The left side board of a corner cabinet joins the cherry front frame to the wall, turned back 45 degrees from the face. Measured from its front outer corner and the floor, it runs 105 mm back to the wall side, where a 6 mm plywood back meets it squarely and should not show from the side, and from a 3 mm glide up to 1,940 mm; the frame's edge is bevelled 22.5 degrees with a tongue 4 mm thick and 5 long, 7 mm from the corner. Four 18 mm decks run 6 mm into its inner face, with undersides at 97, 420, 788 and 1,831 mm and up to 150 N on each, and two glass shelves rest on 5 mm pins, 40 N a pin, at 1,141 and 1,486 mm, adjustable by 64 mm each way. Short mouldings are fixed to the outside at top and bottom with no visible screws. Volume is 100 a year.

Seen from the room, this board has to match the frame, so it is 19 mm cherry. The moulder cuts the long features in one strip: the 22.5 degree bevel, a groove 0.1 mm clear of the tongue on each side, and a rear rebate 13 mm deep and 6 wide. The rebate leaves a 6 mm lip that hides the plywood's edge.

The router then cuts four housings, 6 mm deep and 18.2 high. The decks stand on wood instead of hanging on glue, and 13 mm of board remains behind them.

Each glass shelf has five pin holes at 32 mm pitch, 10 mm deep, midway across the board. They sit 3 mm below the glass because the pin's flat stands that far above its axis.

Two countersunk holes from inside, at 35 and 1,914 mm, take 4 x 35 screws into the mouldings. Pilots in the rear edge and lower end take the back and the glide.

The model, in FreeCAD:

```python
"""Left return."""

import FreeCAD as App
import Part
from FreeCAD import Vector
from math import cos, radians, sin, tan

CASE_H = 1940
RETURN_W, MITRE = 105, 22.5
BOARD, PLY, BACK_T = 19, 18, 6  # solid stock, decks, backs
HOUSING, BACK_REBATE, FIT = 6, 13, 0.2
TONGUE, TONGUE_L = (7, 11), 5  # a tongue on the stile's mitre, from its point, locates the return
BACK_SCREW_Z, BACK_SCREW_PITCH, BASE_SCREW_Z = 55, 220, 35
GLIDE_L, GLIDE_W, GLIDE_H = 40, 20, 3
UPPER, LOWER = (799, 1838), (108, 747)  # lower and upper edge
OVERLAP = 7
CROWN_H = 52
GLASS_Z = (1141, 1486)
SHELF_Z = 420
PIN_D = 5
PIN_DEPTH = 10
PIN_FLAT = 3
PIN_PITCH = 32
PIN_HOLES = 5
SMALL = (3, 16)
MEDIUM = (3, 20)
LARGE = (4, 35)


def tongue(room=0):
    """The corners of the tongue or groove on the mitre."""
    s, c, tip = sin(radians(MITRE)), cos(radians(MITRE)), TONGUE_L + 2 * room
    return [(a * s + b * c, a * c - b * s) for a, b in ((TONGUE[0] - room, 0), (TONGUE[0] - room, tip), (TONGUE[1] + room, tip), (TONGUE[1] + room, 0))]


BEVEL = tan(radians(MITRE))
BOTTOM_RAIL, WAIST_RAIL, HEAD_Z = (GLIDE_H, LOWER[0] + OVERLAP), (LOWER[1] - OVERLAP, UPPER[0] + OVERLAP), UPPER[1] - OVERLAP
LEVELS = (BOTTOM_RAIL[1] - PLY, SHELF_Z, WAIST_RAIL[1] - PLY, HEAD_Z)  # undersides of bottom, shelf, deck and top
RETURN = [(0, 0), (RETURN_W, 0), (RETURN_W, BOARD - BACK_REBATE), (RETURN_W - BACK_T, BOARD - BACK_REBATE), (RETURN_W - BACK_T, BOARD), (BOARD * BEVEL, BOARD), *tongue(FIT / 2)[::-1]]

RETURN_SCREWS = [BASE_SCREW_Z, CASE_H - CROWN_H / 2]
BACK_SCREWS = range(BACK_SCREW_Z, HEAD_Z, BACK_SCREW_PITCH)
PINS = [z + (k - PIN_HOLES // 2) * PIN_PITCH - PIN_FLAT for z in GLASS_Z for k in range(PIN_HOLES)]


def pilot(screw):
    """Diameter and depth of a screw's pilot hole."""
    return round(0.7 * screw[0], 1), screw[1] + 1


def case_return():
    points = [Vector(x, y, GLIDE_H) for x, y in RETURN]
    profile = Part.Face(Part.makePolygon(points + points[:1]))
    p = profile.extrude(Vector(0, 0, CASE_H - GLIDE_H))
    cuts = [Part.makeBox(RETURN_W, HOUSING, PLY + FIT, Vector(0, BOARD - HOUSING, z)) for z in LEVELS]

    # pins and countersunk screws, from the inner face
    inward = Vector(0, -1, 0)
    for z in PINS:
        cuts.append(Part.makeCylinder(PIN_D / 2, PIN_DEPTH, Vector(RETURN_W / 2, BOARD, z), inward))
    for z in RETURN_SCREWS:
        head = Vector(RETURN_W / 2, BOARD, z)
        cuts.append(Part.makeCylinder((LARGE[0] + 0.2) / 2, BOARD, head, inward))
        cuts.append(Part.makeCone(LARGE[0], 0, LARGE[0], head, inward))

    # the back's screws, from the back's outer face
    d, depth = pilot(MEDIUM)
    for z in BACK_SCREWS:
        cuts.append(Part.makeCylinder(d / 2, depth, Vector(RETURN_W, BOARD - BACK_REBATE / 2, z), Vector(-1, 0, 0)))

    # the glide's screw, from below
    d, depth = pilot(SMALL)
    cuts.append(Part.makeCylinder(d / 2, depth, Vector(RETURN_W - GLIDE_W, GLIDE_L / 4 - 1, GLIDE_H - 2)))

    return p.cut(cuts)


result = case_return().mirror(Vector(0, 0, 0), Vector(1, 0, 0))
Part.show(result)
```
